This is the rear half of a toy robot's body, which sways 19 degrees each way on a fixed tower. Heights are from the floor, other distances from the waist axis.

- It meets the front half on a plane 1.5 mm behind the axis, and is screwed on from behind with 2.2 x 8 mm screws.
- The tower is 20 mm in radius behind. Its 7.4 mm post has a groove, 5 mm across, from 71.95 to 73.9 mm, which carries the body.
- Arm shafts, 5.9 mm, lie in the joint plane at 71.5 mm. Each has a rocker at its inner end, with a hub from 5.7 to 13.6 mm out and a tail that rises 11.4 mm above the shaft's axis, with its back face 1.2 mm behind that axis.
- Two arm springs, 4 mm outside, 3.5 mm inside and 10 mm long when fitted, push forward at 78.5 mm height, 10.6 mm either side. The arms stop at 20 degrees.
- A slide switch, 6 x 14 mm and 5 mm deep, sits at 54.7 mm, facing back. Its two leads, 1 mm thick, pass 16 mm either side at 52.7 mm.
- A backpack is screwed on from inside, at 38 and 78 mm.
- The head's neck, 23 mm wide, goes in through the top at 87 mm and reaches 5 mm behind.
- A 0.34 N m twist ends on a chassis lug 19 to 22 mm out, just beyond the swing.
- 50,000 a year.

Nearly everything here can be formed in the pull of one mould, front to back, so I make it a single ABS shell, 1.6 mm thick, and let it do the work of several brackets.

A 1.6 mm shelf at 72 mm runs 1.5 mm past the joint to the waist axis, so this half takes its side of the post. The floor is cut to 20.2 mm radius round the tower. Its front edge meets the lug about 21 mm out, where the twist comes to 0.34 / 0.021 = 16 N.

The arm shafts lie in half-bores with 0.2 mm of play, and a rib each side and the shelf's edges locate them endways. The spring pegs are 0.08 mm larger than the coils' bore, so the springs stay put while the shell is lowered on. Ribs above them stop the arms.

Four deep recesses hold the closing screws, and a rimmed pocket takes the switch. The upper backpack screw needs a 4.6 mm spot face, because the wall slopes there. Small forks grip the leads, which are 1 mm thick: the gap is 0.8 mm at the mouth and 0.7 mm at the root, so it squeezes their insulation by 0.2 to 0.3 mm. A gap of 1.1 mm at the mouth would still be just over 1 mm at the root, and the leads would lie loose in it.

CAD program (CadQuery, mm):

```python
"""Torso back."""

from math import cos, hypot, pi, radians, sin, sqrt, tan
import cadquery as cq


def step(start, distance, angle):
    return start[0] + distance * cos(radians(angle)), start[1] + distance * sin(radians(angle))


WALL, RIB = 1.6, 1.2
DRAFT, SHELL_DRAFT, SHUT_OFF = 0.6, 1.5, 2.2
SCREW_CLEAR = 2.4
BOSS_D = 4.4
SEAT = 1.6
ARM_STOP = 20  # degrees, up from where the arms rest
NECK_HALF = 11.5
NECK_Y = -5
TORSO_SEAM = -1.5
TORSO_BACK = [(30, 28.4, 26.2, 24.3, 24.7, 4.5), (42, 29.8, 27.4, 24.5, 24.9, 5), (55, 29, 26.6, 23.5, 23.9, 6), (68, 27.2, 25.4, 21.2, 21.6, 6), (80, 25.6, 24.4, 17.6, 18, 6), (87, 24.4, 23.4, 14.6, 15, 6)]
TORSO_EDGES = (2, 5)
TORSO_FLOOR, TORSO_TOP = TORSO_BACK[0][0], TORSO_BACK[-1][0]
TORSO_SCREWS = [(20.4, 80.4, TORSO_SEAM), (23.3, 40.5, 5)]  # across, height, where the bosses meet
TORSO_RECESS_D = 5.4
SHOULDER, SHOULDER_BOSS_D, SHOULDER_X = (TORSO_SEAM, 71.5), 26.4, 30
PACK_SCREWS, PACK_SEAT_D = (38, 78), 4.6
SWITCH_Z = 54.7
SWITCH_BODY = (6, 5, 14)
SWITCH_Y = -27.2
ROD_X = 10.6
ROCKER_TAIL = 7
ROCKER_TOP = 11.4
ROCKER_X = (5.7, 13.6)
ARM_SHAFT_D = 5.9
ARM_SPRING = dict(wire=0.25, outer=4, fitted_length=10)
TOWER_R = 20
POST_D, POST_Z = 5, (72, 75.1)
CLIP_X, CLIP_Z = 16, 52.7
AXES = {"x": lambda u, v, w: cq.Vector(w, u, v), "y": lambda u, v, w: cq.Vector(u, w, v), "z": lambda u, v, w: cq.Vector(u, v, w)}


def lean(angle):
    return tan(radians(angle))


def box(u0, u1, v0, v1, r=0):
    """Corners (u, v, radius) of a rectangle."""
    return [(u0, v0, r), (u1, v0, r), (u1, v1, r), (u0, v1, r)]


def both_sides(corners):
    """A symmetric outline from its right half, bottom to top."""
    return corners + [(-u, v, r) for u, v, r in reversed(corners) if u]


def turn(corners, angle, about=(0, 0)):
    return [(*step(step(about, u, angle), v, angle + 90), r) for u, v, r in corners]


def normals(corners):
    """The inward normal of the side that follows each corner."""
    sides = list(zip(corners, corners[1:] + corners[:1]))
    way = 1 if sum(a[0] * b[1] - a[1] * b[0] for a, b in sides) > 0 else -1
    return [cq.Vector(a[1] - b[1], b[0] - a[0]).normalized() * way for a, b in sides], way


def inset(corners, by):
    """The outline moved inward by one distance, or by one for each side."""
    by = by if isinstance(by, list) else [by] * len(corners)
    inward, way = normals(corners)
    moved = []
    for k, (u, v, r) in enumerate(corners):
        m, n, a, b = inward[k - 1], inward[k], by[k - 1], by[k]
        bend = m.x * n.y - m.y * n.x
        shift = n * ((a + b) / 2) if r is None else cq.Vector((a * n.y - b * m.y) / bend, (b * m.x - a * n.x) / bend)
        moved.append((u + shift.x, v + shift.y, r and max(r - (a + b) / 2 * (1 if bend * way > 0 else -1), 0.25)))
    return moved


def outline(corners, place):
    """A closed wire with rounded corners; a radius of None is as large as its sides allow."""
    points, count = [cq.Vector(u, v) for u, v, _ in corners], len(corners)
    sides = [points[(k + 1) % count] - points[k] for k in range(count)]
    half = [tan(sides[k - 1].getAngle(sides[k]) / 2) for k in range(count)]
    wish = [(r or 0) * h for (_, _, r), h in zip(corners, half)]
    fits = [min(1, 0.98 * sides[k].Length / (wish[k] + wish[(k + 1) % count] + 1e-9)) for k in range(count)]
    legs = [wish[k] * min(fits[k - 1], fits[k]) for k in range(count)]
    legs = [0.8 * min(sides[k - 1].Length - legs[k - 1], sides[k].Length - legs[(k + 1) % count]) if corners[k][2] is None else legs[k] for k in range(count)]
    ways, edges = [s.normalized() for s in sides], []
    at = lambda p: place(p.x, p.y)
    for k, p in enumerate(points):
        if legs[k]:
            crown = p + (ways[k] - ways[k - 1]).normalized() * (legs[k] * (hypot(1, half[k]) - 1) / half[k])
            edges.append(cq.Edge.makeThreePointArc(at(p - ways[k - 1] * legs[k]), at(crown), at(p + ways[k] * legs[k])))
        edges.append(cq.Edge.makeLine(at(p + ways[k] * legs[k]), at(points[(k + 1) % count] - ways[k] * legs[(k + 1) % count])))
    return cq.Wire.assembleEdges(edges)


def tiers(axis, corners, levels):
    """An outline carried along an axis through (level, inset) pairs."""
    return cq.Solid.makeLoft([outline(inset(corners, by), lambda u, v: AXES[axis](u, v, w)) for w, by in levels], True)


def slab(axis, corners, a, b, draft=0):
    """An outline at level a, extruded to level b, leaning in by draft."""
    if draft:
        return tiers(axis, corners, [(a, 0), (b, abs(b - a) * lean(draft))])
    return cq.Solid.extrudeLinear(outline(corners, lambda u, v: AXES[axis](u, v, a)), [], AXES[axis](0, 0, b - a))


def rod(axis, at, d, a, b, draft=0):
    """A cylinder of diameter d at level a, leaning in by draft toward level b."""
    base, way, length = AXES[axis](*at, a), AXES[axis](0, 0, b - a), abs(b - a)
    if draft:
        return cq.Solid.makeCone(d / 2, d / 2 - length * lean(draft), length, base, way)
    return cq.Solid.makeCylinder(d / 2, length, base, way)


def group(shapes):
    """Several solids on one workplane."""
    return cq.Workplane().newObject(shapes)


def between(rows, s):
    """The sizes at s, on a smooth curve through the rows that never overshoots them."""
    rates = [[(q - p) / (b[0] - a[0]) for p, q in zip(a, b)] for a, b in zip(rows, rows[1:])]
    slopes = [rates[0], *([2 * p * q / (p + q) if p * q > 0 else 0 for p, q in zip(a, b)] for a, b in zip(rates, rates[1:])), rates[-1]]
    k = min(max(sum(r[0] <= s for r in rows) - 1, 0), len(rows) - 2)
    h = rows[k + 1][0] - rows[k][0]
    t = (s - rows[k][0]) / h
    return [(1 + 2 * t) * (1 - t) ** 2 * a + t * (1 - t) ** 2 * h * p + t * t * (3 - 2 * t) * b + t * t * (t - 1) * h * q for a, b, p, q in zip(rows[k], rows[k + 1], slopes[k], slopes[k + 1])][1:]


def flowing(section, place, first, last, edges, wall, count=26):
    """A smooth body through the outlines section(s), wall inside its skin, its ends rounded by the two radii in edges."""
    first, last = first + wall, last - wall
    radii = [max(r - wall, 0.6) for r in edges]

    def moved(s):
        here, ahead = section(s), section(s + 0.01)
        ends = sum(r - sqrt(r * r - (r - gap - r / 25) ** 2) for r, gap in zip(radii, (s - first, last - s)) if gap < r * 24 / 25)
        middles = [cq.Vector(*(sum(ahead[j][i] - here[j][i] for j in (k, (k + 1) % len(here))) / 2 for i in (0, 1))) for k in range(len(here))]
        return inset(here, [ends + wall * hypot(1, m.dot(n) / 0.01) for m, n in zip(middles, normals(here)[0])])

    fine = [first + (last - first) * (1 - cos(pi * k / 120)) / 2 for k in range(121)]
    shapes = [moved(s) for s in fine]
    run = [0]
    for s, t, a, b in zip(fine, fine[1:], shapes, shapes[1:]):
        run.append(run[-1] + hypot(t - s, max(hypot(p[0] - q[0], p[1] - q[1]) for p, q in zip(a, b))))
    lengths = [run[-1] * k / (count - 1) for k in range(count)]
    spots = [(min(sum(r <= length for r in run) - 1, 119), length) for length in lengths]
    levels = [fine[i] + (fine[i + 1] - fine[i]) * (length - run[i]) / (run[i + 1] - run[i]) for i, length in spots]
    return cq.Solid.makeLoft([outline(moved(s), lambda u, v: place(u, v, s)) for s in levels])


def torso_body(wall=0.0):
    """The back of the torso. It runs on past the seam, and leans in from it all round."""
    first, last, slope = TORSO_FLOOR, TORSO_TOP, lean(SHELL_DRAFT)

    def section(z):
        wide, corner, deep, crown, r = between(TORSO_BACK, z)
        past = 8 + wall * 2
        return both_sides([(wide + past * slope, -past, 0), (wide - 0.3 * deep * slope, 0.3 * deep, None), (corner, deep, r), (0, crown, None)])

    return flowing(section, lambda u, v, z: cq.Vector(u, TORSO_SEAM - v, z + v * slope * (1 - 2 * (z - first) / (last - first))), first, last, TORSO_EDGES, wall)


def tied_boss(at, d, a, b, toward):
    """A screw boss that grows from level a to its root at b, and is tied to the side wall."""
    return [rod("y", at, d, a, b, -DRAFT), slab("y", turn(box(0, 12, -0.28 * d, 0.28 * d), toward, at), a + (b - a) * 0.06, b, -DRAFT)]


def screw_recess(at, d, joint):
    """Recess, clearance hole and the socket for the other shell's boss."""
    return [rod("y", at, d - 0.6, joint - 1 - SEAT, -40, -DRAFT), rod("y", at, SCREW_CLEAR, joint - 4, joint), rod("y", at, BOSS_D + 0.3, joint - 1, joint + 1)]


def outward(x):
    return 0 if x > 0 else 180


def shoulder_bosses(wall=0.0):
    plan = both_sides([(SHOULDER_X - wall - abs(y) * lean(1), TORSO_SEAM + y, 0) for y in (-15, 0, 15)])
    return [rod("x", SHOULDER, SHOULDER_BOSS_D - 2 * wall, s * 18, s * 35).intersect(slab("z", plan, 50, 90)) for s in (1, -1)]


TORSO_SCREW_AT = [((s * x, z), joint) for x, z, joint in TORSO_SCREWS for s in (1, -1)]
SHAFT_RIB_X = ROCKER_X[1] + 0.2
SPRING_Z, SPRING_SEAT_Y = SHOULDER[1] + ROCKER_TAIL, SHOULDER[0] - RIB - ARM_SPRING["fitted_length"]


def waist_shelf():
    """It carries the body on the tower's post."""
    return slab("y", box(0.2 - ROCKER_X[0], ROCKER_X[0] - 0.2, POST_Z[0], POST_Z[0] + WALL), 0, -40, -DRAFT)


def shoulder_bores():
    return [rod("x", SHOULDER, ARM_SHAFT_D + 0.2, s * ROCKER_X[1], s * 45, DRAFT) for s in (1, -1)]


def torso_openings():
    """For the tower, which the waist turns on, and for the neck."""
    return [rod("z", (0, 0), 2 * TOWER_R + 0.4, TORSO_FLOOR - 20, TORSO_FLOOR + 3),
            slab("y", box(-NECK_HALF - 0.5, NECK_HALF + 0.5, TORSO_TOP - 3, TORSO_TOP + 1.5), TORSO_SEAM + 1, NECK_Y - 0.1, SHUT_OFF)]


def torso_shell(inside):
    ribs = [slab("y", box(s * SHAFT_RIB_X, s * (SHAFT_RIB_X + RIB), SHOULDER[1] - 2.5, SHOULDER[1] + 4.2), TORSO_SEAM, -40, -DRAFT) for s in (1, -1)]
    ribs += [slab("y", box(s * (SHAFT_RIB_X + RIB / 2), s * 35, SHOULDER[1] - 0.5, SHOULDER[1] + 0.5), TORSO_SEAM - 3.6, -40, -DRAFT) for s in (1, -1)]  # webs, against a pull on the arms
    ribs += [tiers("y", box(s * 4.2, s * 5, POST_Z[0] + 0.5, POST_Z[0] + 4), [(-2.5, 0), (-30, [0, -0.3, -9, -0.3])]) for s in (1, -1)]  # on the shelf
    room = (
        cq.Workplane(obj=torso_body(WALL))
        .union(group(shoulder_bosses(WALL)))
        .cut(group([*ribs, waist_shelf(), *inside]))
    )
    return (
        cq.Workplane(obj=torso_body())
        .union(group(shoulder_bosses()))
        .intersect(slab("y", box(-200, 200, -200, 200), TORSO_SEAM, TORSO_SEAM - 200))
        .cut(room)
        .union(group([waist_shelf().intersect(slab("y", box(-9, 9, 60, 80), -3, 3))]))
        .cut(rod("z", (0, 0), POST_D + 0.2, POST_Z[0] - 1, POST_Z[1]))
        .cut(group(torso_openings()))
        .cut(group(shoulder_bores()))
        .cut(group([slab("x", box(TORSO_SEAM - 2.2, TORSO_SEAM + 2.2, SHOULDER[1] - 3, SHOULDER[1]), s * ROCKER_X[1], s * (SHAFT_RIB_X + 2)) for s in (1, -1)]))  # blunts the ribs under the shafts
    )


def pack_seat_y(z):
    return TORSO_SEAM - between(TORSO_BACK, z)[3] + WALL + 0.8


wide, _, high = SWITCH_BODY
inside = [b for at, _ in TORSO_SCREW_AT for b in tied_boss(at, TORSO_RECESS_D + 1.8, TORSO_SEAM, -30, outward(at[0]))]
inside += [rod("y", (s * ROD_X, SPRING_Z), 4.6, SPRING_SEAT_Y, -25, -DRAFT) for s in (1, -1)]  # spring seats
inside += [rod("y", (0, z), 5, pack_seat_y(z), -30) for z in PACK_SCREWS]
stop_y = turn([(-RIB, ROCKER_TOP, 0)], ARM_STOP, SHOULDER)[0][0]
for low, end, half in ((SPRING_Z + 2.6, stop_y, 0.7), (SPRING_Z, SPRING_SEAT_Y - 0.2, 0.8)):  # the rockers' stops, tied to the spring seats
    inside += [slab("y", box(s * ROD_X - half, s * ROD_X + half, low, 90), end, -25, -DRAFT) for s in (1, -1)]
inside += [slab("y", box(s * CLIP_X - RIB / 2, s * CLIP_X + RIB / 2, CLIP_Z + k * 0.4, CLIP_Z + k * 2), -19.6, -30, -DRAFT) for s in (1, -1) for k in (1, -1)]  # forks that grip the leads, 1 mm thick
pocket = inset(box(-wide / 2, wide / 2, SWITCH_Z - high / 2, SWITCH_Z + high / 2), -0.1)
tight = ARM_SPRING["outer"] / 2 - ARM_SPRING["wire"] + 0.04
peg = [(0, 0), (tight, 0), (tight, 1), (tight - 0.15, 1.6), (tight - 0.5, 4.2), (0, 4.2)]
pegs = [
    cq.Workplane("XY", origin=(s * ROD_X, SPRING_SEAT_Y, SPRING_Z)).polyline(peg).close().revolve(360, (0, 0), (0, 1)).val()
    for s in (1, -1)
]

result = (
    torso_shell(inside)
    .union(group([rod("y", at, TORSO_RECESS_D + 1.6, TORSO_SEAM, joint, DRAFT) for at, joint in TORSO_SCREW_AT if joint > TORSO_SEAM]))
    .cut(group([c for at, joint in TORSO_SCREW_AT for c in screw_recess(at, TORSO_RECESS_D - 0.2, joint)]))
    .union(group(pegs))  # spring pegs, which grip the end coils
    .union(group([slab("y", inset(pocket, -RIB - 0.1), -20, SWITCH_Y - 2.6, DRAFT).cut(torso_body(WALL / 2))]))  # switch pocket
    .cut(group([slab("y", pocket, SWITCH_Y, -35), slab("y", inset(pocket, 0.9), -22, -35, -DRAFT)]))
    .cut(group([rod("y", (0, z), SCREW_CLEAR, pack_seat_y(z) + 1, -30) for z in PACK_SCREWS]))
    .cut(rod("y", (0, PACK_SCREWS[1]), PACK_SEAT_D, pack_seat_y(PACK_SCREWS[1]), TORSO_SEAM, -DRAFT))  # lets the upper screw's head into the sloping wall, down to its seat
)
```
